On the key board of a laboratory instrument, five loose snap domes, 7 mm across and 0.30 mm high, must stay centred on their contact pads while a thin cover film is stuck over them and through years of key presses. From the centre of the 176 x 52 mm board the domes lie at (±61, ±11) and (0, 16) mm; lamps and resistors fill 3 x 5 mm zones 8.2 mm to the left and right of each dome, plug pins a 20 x 4 mm zone at (0, 5), and 6.3 mm posts touch the board at (±28, 0) and (±83, 0). The space is dry, assembly is by hand, and the yearly need is 2,000.

Five small domes have to be centred by hand, so I made one sheet with a pocket for each instead of five separate rings. It is self-adhesive PET, cut on a steel-rule die, and sticks to the board.

The sheet is 0.3 mm thick, the height of a dome. The cover film then lies flat over sheet and crowns; a thicker sheet would hold it off the domes, and a thinner one would let it press on them. The pockets are 7.3 mm across, which leaves 0.15 mm round a dome: free to drop in, but still centred.

Each pocket has a vent: a channel 1.5 mm wide, cut through the sheet to the lamp window on its right. The cover film has the same windows, so the air gets out there. Without the channel, the board would shut the pocket below and the film above. A pressed film sinks roughly like a cone and takes a third of the pocket's room, so the trapped air would rise by about half a bar, stiffen the key and dull its snap. A 7 mm dome can't slip into so narrow a channel.

Windows clear the lamps, resistors and plug pins, and two 7 mm holes clear the inner posts. At 150 mm long the sheet ends before the outer posts. The narrowest web, between a pocket and the lamp window on its left, is 8.2 - 1.5 - 3.65 = 3.05 mm, enough to cut and handle without tearing.

The model, in build123d:

```python
"""Key spacer. Its pockets centre the domes on their pads"""

from math import copysign
from build123d import *

KEY_X = 61
KEY_ROW = 11
WIDE_KEY_Y = 16
LAMP_X = 8
KEY_PLUG_Y = 5
DOME_D = 7
VENT_W = 1.5
SPACER = (150, 48, 0.3)
KEY_POSTS = [(x, 0) for x in (-83, -28, 28, 83)]
KEYS = {"up": (-KEY_X, KEY_ROW), "down": (-KEY_X, -KEY_ROW), "setting": (0, WIDE_KEY_Y),
        "start A": (KEY_X, KEY_ROW), "start B": (KEY_X, -KEY_ROW)}
CUT = Mode.SUBTRACT


def outline(points, radius=0, grow=0):
    """A polygon with round corners, grown all round; a third number is that corner's own radius."""
    corners = [Vector(p[:2]) for p in points]
    ways = [(b - a).normalized() for a, b in zip(corners, corners[1:] + corners)]
    grow *= copysign(1, sum(a.cross(b).Z for a, b in zip(corners, corners[1:] + corners)))
    turns = list(zip(ways[-1:] + ways, ways))
    corners = [c + (a + b).cross(Vector(0, 0, grow)) / (1 + a.dot(b)) for c, (a, b) in zip(corners, turns)]
    with BuildSketch() as s:
        Polygon(*corners, align=None)
        for p, corner, (a, b) in zip(points, corners, turns):
            if r := (*p, radius)[2]:
                fillet(s.vertices().sort_by_distance(corner)[0], r + grow * copysign(1, a.cross(b).Z))
    return s.sketch


def rect(x0, x1, y0, y1, radius=0):
    return outline([(x0, y0), (x1, y0), (x1, y1), (x0, y1)], radius)


def pad(width, height, radius=0, at=(0, 0)):
    return rect(at[0] - width / 2, at[0] + width / 2, at[1] - height / 2, at[1] + height / 2, radius)


def dots(points, d):
    with BuildSketch() as s:
        with Locations(*points):
            Circle(d / 2)
    return s.sketch


def cut_sheet(thickness, shape, *holes):
    with BuildPart() as p:
        with BuildSketch():
            add(shape)
            for hole in holes:
                add(hole, mode=CUT)
        extrude(amount=thickness)
    return p.part


def key_sheet(thickness, *pockets):
    """Self-adhesive film on the key board, clear of posts, plug pins, lamps and resistors"""
    windows = [pad(3, 5, 1, (x + s * (LAMP_X + 0.2), y)) for x, y in KEYS.values() for s in (-1, 1)]
    return cut_sheet(thickness, pad(*SPACER[:2], 3), dots(KEY_POSTS[1:3], 7), pad(20, 4, 1, (0, KEY_PLUG_Y)), *windows, *pockets)


# channels that let each pocket's air out to the lamp window on its right
vents = [rect(x, x + LAMP_X, y - VENT_W / 2, y + VENT_W / 2) for x, y in KEYS.values()]
result = key_sheet(SPACER[2], dots(KEYS.values(), DOME_D + 0.3), *vents)
```
